This is the fork of a swivel mounting that joins a 32 mm air cylinder to a machine's eye. Heights are from the mounting face, other positions from its centre.

- Cylinder cap: 45 x 45 mm; spigot 30 d11, 4 mm high; four M6 threads, 16 mm deep, on a 32.5 mm square.
- Screws: M6 x 18, heads 10 mm across and 6 high, at least 12 mm engaged, about 6 kN each.
- Two plastic bushes, 12 mm outside and 8 long, pressed into H7 seats on one axis at height 22 ±0.2.
- Eye between the lugs: up to 25.8 mm wide, 11 mm radius; gap 26 H14. It swings 60° each way.
- Outer lug faces 45 h14 apart. Flat clips turn against them, reaching 16 mm from the pin axis.
- Lug radius at most 11 mm.
- Load: 804 N along the cylinder, both ways, shared by two lugs.
- At most 45 g; 60,000 a year.

The shape takes about 12.5 cm³, which is 90 g in iron and 34 g in aluminium. At this volume I die-cast it in A380 and machine only the mounting face, recess and bush seats.

The die draws along the lugs. Slides form the outer faces, so these stand upright at 44.7 mm. The cast gap has only 0.7° of draft; 1.5° would open it to 27.1 mm at the top, beyond H14. Ejector pads on the lug tops help it off the core.

Lugs of 8.3 mm radius leave 2.3 mm round the bore, but 1.9 mm under the ejector pads, and room for the screw heads; at 11 mm their flanks would foul them. Seats at 5.5 mm give the screws 12.5 mm of thread. The deck at 9 mm clears the eye by 2 mm. Hollows from below thin the lug roots against porosity.

The recess is 4.55 mm deep, to clear the spigot. The thin crowns need a pull test.

CAD program (FreeCAD, mm):

```python
"""Body."""

import FreeCAD as App
import Part
from FreeCAD import Vector
from math import asin, cos, degrees, radians, sin, tan

BOLT_SQUARE, BOLT_HOLE = 32.5, 6.6  # the hole's size at the seat; its draft opens toward the cylinder
SEAT_Z, SEAT_D = 5.5, 10.2
AXIS_Z = 22
WIDTH = 44.7  # the middle of 45 h14; slides form these two faces, so they have no draft
GAP = 26  # at the root; with its draft it stays within H14 up to the crown
RECESS_D, RECESS_DEPTH, RECESS_R = 30, 4.55, 0.5  # H11, takes the cylinder's spigot, 4 high
DRAFT, GAP_DRAFT, CORE_DRAFT, POCKET_DRAFT = 1.5, 0.7, 2, 10
EAR_R, EAR_Z = 6.25, 5.35
WAIST, WAIST_R = 34, 2
DECK_Z = 9
LUG_R = 8.3
SCALLOP_R, SCALLOP_BLEND = 8.5, 2.6
SCALLOP_FILLET, ROOT_FILLET, EDGE_FILLET, FLOOR_FILLET = 2.4, 1.2, 0.6, 1
POCKET_L, POCKET_W, POCKET_R, POCKET_DEPTH = 17.5, 12, 3, 1.6
CORE_X, CORE_L, CORE_W, CORE_DEPTH = 18.6, 11, 3.6, 10  # hollows that thin the lug roots
LUG_PAD_X, LUG_PAD_D, LUG_PAD_DEPTH = 17.4, 4.8, 0.4
DECK_PAD_GRID, DECK_PAD_D, DECK_PAD_DEPTH = (14, 21.5), 3.8, 0.15
BORE_D, LEAD_IN = 12, 0.5  # H7; the inner mouths are only tumbled, not chamfered
BREAK = 0.3
BOLT = BOLT_SQUARE / 2
HALF = BOLT + EAR_R
FACE_X = WIDTH / 2
TOP_Z = AXIS_Z + LUG_R
BOLTS = [(x, y) for x in (-BOLT, BOLT) for y in (-BOLT, BOLT)]


def outline(arcs, z, offset=0):
    """A closed wire of arcs (x, y, radius, start, end) joined by straight lines, grown outward by offset."""
    points = []
    for x, y, r, start, end in arcs:
        r += offset if end > start else -offset
        angles = [radians(a) for a in (start, (start + end) / 2, end)]
        points.append([Vector(x + r * cos(a), y + r * sin(a), z) for a in angles])
    edges = []
    for arc, following in zip(points, points[1:] + points[:1]):
        edges.append(Part.Arc(*arc).toShape())
        if arc[2].distanceToPoint(following[0]) > 1e-6:
            edges.append(Part.makeLine(arc[2], following[0]))
    return Part.Wire(edges)


def tapered(arcs, z, height, taper):
    """A solid that stands on an outline and narrows by the taper angle."""
    inset = abs(height) * tan(radians(taper))
    return Part.makeLoft([outline(arcs, z), outline(arcs, z + height, -inset)], True, True)


def scallop():
    """The room round one screw head; its straight wall is the flank of a lug."""
    flank = LUG_R / cos(radians(DRAFT)) + (AXIS_Z - EAR_Z) * tan(radians(DRAFT))
    far = BOLT + 2 * HALF - 2 * SCALLOP_R
    reach = SCALLOP_R - SCALLOP_BLEND
    turn = degrees(asin((BOLT - flank - SCALLOP_BLEND) / reach))
    floor = [
        (far, flank + SCALLOP_R, SCALLOP_R, 270, 360),
        (far, far, SCALLOP_R, 0, 90),
        (BOLT, far, SCALLOP_R, 90, 180),
        (BOLT, BOLT, SCALLOP_R, 180, 180 + turn),
        (BOLT - reach * cos(radians(turn)), flank + SCALLOP_BLEND, SCALLOP_BLEND, 180 + turn, 270),
    ]
    room = tapered(floor, EAR_Z, TOP_Z, -DRAFT)
    return room.makeFillet(SCALLOP_FILLET, [e for e in room.Edges if e.CenterOfMass.z < EAR_Z + 0.01])


def cast_form():
    """The body without its machined recess and bush seats."""
    corner = scallop()

    # Drafted block on the outline of the base
    reach = EAR_R + WAIST_R
    lean = degrees(asin((WAIST / 2 + WAIST_R - BOLT) / reach))
    waist_x, waist_y = BOLT - reach * cos(radians(lean)), WAIST / 2 + WAIST_R
    plan = [
        (BOLT, BOLT, EAR_R, 0, 180 - lean),
        (waist_x, waist_y, WAIST_R, -lean, -90),
        (-waist_x, waist_y, WAIST_R, -90, lean - 180),
        (-BOLT, BOLT, EAR_R, lean, 180),
    ]
    plan += [(-x, -y, r, start + 180, end + 180) for x, y, r, start, end in plan]
    body = tapered(plan, 0, TOP_Z + 1, DRAFT)

    # Upright outer faces
    body = body.fuse(Part.makeBox(WIDTH, BOLT_SQUARE, TOP_Z + 1, Vector(-FACE_X, -BOLT, 0)))
    body = body.common(Part.makeBox(WIDTH, 4 * HALF, TOP_Z + 1, Vector(-FACE_X, -2 * HALF, 0)))
    body = body.removeSplitter()

    # Four scallops leave the ears, the deck and the lugs
    for room in (corner, corner.mirror(Vector(0, 0, 0), Vector(1, 0, 0))):
        body = body.cut(room)
        body = body.cut(room.rotated(Vector(0, 0, 0), Vector(0, 0, 1), 180))
    body = body.removeSplitter()

    # Round lug tops
    y, z = LUG_R * cos(radians(DRAFT)), AXIS_Z + LUG_R * sin(radians(DRAFT))
    crown = Part.Arc(Vector(-HALF, y, z), Vector(-HALF, 0, TOP_Z), Vector(-HALF, -y, z)).toShape()
    sides = Part.makePolygon([
        Vector(-HALF, -y, z),
        Vector(-HALF, -HALF, z),
        Vector(-HALF, -HALF, z + 2 * LUG_R),
        Vector(-HALF, HALF, z + 2 * LUG_R),
        Vector(-HALF, HALF, z),
        Vector(-HALF, y, z),
    ])
    body = body.cut(Part.Face(Part.Wire([crown] + sides.Edges)).extrude(Vector(2 * HALF, 0, 0)))

    # Fork gap, for an ISO 15552 eye
    mouth = GAP + 2 * TOP_Z * tan(radians(GAP_DRAFT))
    gap = Part.Face(Part.makePolygon([
        Vector(-GAP / 2, -HALF, DECK_Z),
        Vector(GAP / 2, -HALF, DECK_Z),
        Vector(mouth / 2, -HALF, DECK_Z + TOP_Z),
        Vector(-mouth / 2, -HALF, DECK_Z + TOP_Z),
        Vector(-GAP / 2, -HALF, DECK_Z),
    ])).extrude(Vector(0, 2 * HALF, 0))
    roots = [e for e in gap.Edges if e.CenterOfMass.z < DECK_Z + 0.01 and abs(e.CenterOfMass.x) > 1]
    body = body.cut(gap.makeFillet(ROOT_FILLET, roots)).removeSplitter()
    body = body.makeFillet(EDGE_FILLET, [e for e in body.Edges if e.CenterOfMass.z > 1])

    # Pocket between the lugs
    x, y = POCKET_L / 2 - POCKET_R, POCKET_W / 2 - POCKET_R
    pocket = tapered(
        [
            (x, y, POCKET_R, 0, 90),
            (-x, y, POCKET_R, 90, 180),
            (-x, -y, POCKET_R, 180, 270),
            (x, -y, POCKET_R, 270, 360),
        ],
        DECK_Z, -POCKET_DEPTH, POCKET_DRAFT,
    )
    floor = [e for e in pocket.Edges if e.CenterOfMass.z < DECK_Z - POCKET_DEPTH + 0.01]
    body = body.cut(pocket.makeFillet(FLOOR_FILLET, floor))
    rim = [
        e for e in body.Edges
        if abs(e.CenterOfMass.z - DECK_Z) < 0.01
        and abs(e.CenterOfMass.x) < POCKET_L / 2 + 0.1
        and abs(e.CenterOfMass.y) < POCKET_W / 2 + 0.1
    ]
    body = body.makeFillet(BREAK, rim)

    # Ring seats and cored holes for M6 screws
    for x, y in BOLTS:
        body = body.fuse(Part.makeCone((SEAT_D + BREAK) / 2, SEAT_D / 2, SEAT_Z - EAR_Z, Vector(x, y, EAR_Z)))
    body = body.removeSplitter()
    for x, y in BOLTS:
        mouth_r = BOLT_HOLE / 2 + SEAT_Z * tan(radians(CORE_DRAFT))
        body = body.cut(Part.makeCone(mouth_r, BOLT_HOLE / 2, SEAT_Z, Vector(x, y, 0)))

    # Hollows under the lugs
    y = (CORE_L - CORE_W) / 2
    for x in (-CORE_X, CORE_X):
        core = tapered([(x, y, CORE_W / 2, 0, 180), (x, -y, CORE_W / 2, 180, 360)], 0, CORE_DEPTH, CORE_DRAFT)
        end = [e for e in core.Edges if e.CenterOfMass.z > CORE_DEPTH - 0.01]
        body = body.cut(core.makeFillet(FLOOR_FILLET, end))

    # Ejector pads on the lug tops and the deck
    for x in (-LUG_PAD_X, LUG_PAD_X):
        body = body.cut(Part.makeCylinder(LUG_PAD_D / 2, 1, Vector(x, 0, TOP_Z - LUG_PAD_DEPTH)))
    for x in (-DECK_PAD_GRID[0] / 2, DECK_PAD_GRID[0] / 2):
        for y in (-DECK_PAD_GRID[1] / 2, DECK_PAD_GRID[1] / 2):
            body = body.cut(Part.makeCylinder(DECK_PAD_D / 2, 1, Vector(x, y, DECK_Z - DECK_PAD_DEPTH)))
    return body


body = cast_form()

# Centring recess
recess = Part.makeCylinder(RECESS_D / 2, RECESS_DEPTH)
corner = [e for e in recess.Edges if e.CenterOfMass.z > RECESS_DEPTH - 0.01]
body = body.cut(recess.makeFillet(RECESS_R, corner))
mouth = [e for e in body.Edges if e.CenterOfMass.Length < 0.01]
body = body.makeChamfer(BREAK, mouth)

# Bush seats in line through both lugs, each with an outer lead-in
body = body.cut(Part.makeCylinder(BORE_D / 2, 2 * HALF, Vector(-HALF, 0, AXIS_Z), Vector(1, 0, 0)))
for side in (1, -1):
    start = Vector(side * (FACE_X - LEAD_IN), 0, AXIS_Z)
    body = body.cut(Part.makeCone(BORE_D / 2, BORE_D / 2 + LEAD_IN, LEAD_IN, start, Vector(side, 0, 0)))

result = body
Part.show(result)
```
